Under the deck of a wet cleaning bench, posts hold up the rails that carry a spindle drive and two rinsing tanks. Each post stands on a 38.1 mm wide cross rail; measured from that rail's top, a 38.1 mm square rail butts against the post's side with its top face at 609.9 mm, level with the post's end, and on two of the three posts a second one does so at 451.9 mm. About 80 kg of drive, tanks, water and workpiece rests on these rails, so allow 800 N on one post, entering at its side face; chemical fumes fill the space and should have no wide way into the post, and 60 posts are made a year.

This is a short column with its load coming in at one side. I chose 304 stainless tube, 38.1 x 1.5 mm, sawn square to 609.9 mm. It is as wide as the rails, so the edges line up for TIG welding, and bare stainless stands the fumes without a coating that welding would spoil.

Strength doesn't set the size. The direct stress is 800 N/214 mm² = 4 MPa. The load enters 19 mm from the axis and adds 800 x 19 = 15 N m of bending, or 6 MPa on a section modulus of 2,470 mm³. That makes 10 MPa in all, far below the yield of 304.

The lower end is closed by the rail it stands on. The upper end stays open and takes a push-in plug against the fumes. One 3.8 mm hole lies in a side wall, 150 mm below the top, so the post is not gas-tight.

CAD program (FreeCAD, mm):

```python
"""Bay post, upright along z. The origin lies at the middle of its length, not on the cross rail's top."""

import FreeCAD as App
import Part
from FreeCAD import Vector

BASE = 60  # underside of the cross rail over the floor
TUBE, TUBE_WALL, TUBE_R = 38.1, 1.5, 3
FRAME_TOP = BASE + TUBE
LEFT_RAIL_Z = 708
TAPPING_PILOT = 3.8
RIGHT = Vector(1, 0, 0)


def rounded_bar(width, radius, length):
    """A square bar along z, centred on the origin, with rounded long edges."""
    bar = Part.makeBox(width, width, length, Vector(-width / 2, -width / 2, -length / 2))
    return bar.makeFillet(radius, [e for e in bar.Edges if e.BoundBox.ZLength > length / 2])


length = LEFT_RAIL_Z - FRAME_TOP

tube = rounded_bar(TUBE, TUBE_R, length).cut(
    rounded_bar(TUBE - 2 * TUBE_WALL, TUBE_R - TUBE_WALL, length)
)
pilot = Part.makeCylinder(
    TAPPING_PILOT / 2,
    3 * TUBE_WALL,
    Vector(TUBE / 2 - 2 * TUBE_WALL, 0, length / 2 - 150),
    RIGHT,
)

result = tube.cut(pilot)
Part.show(result)
```
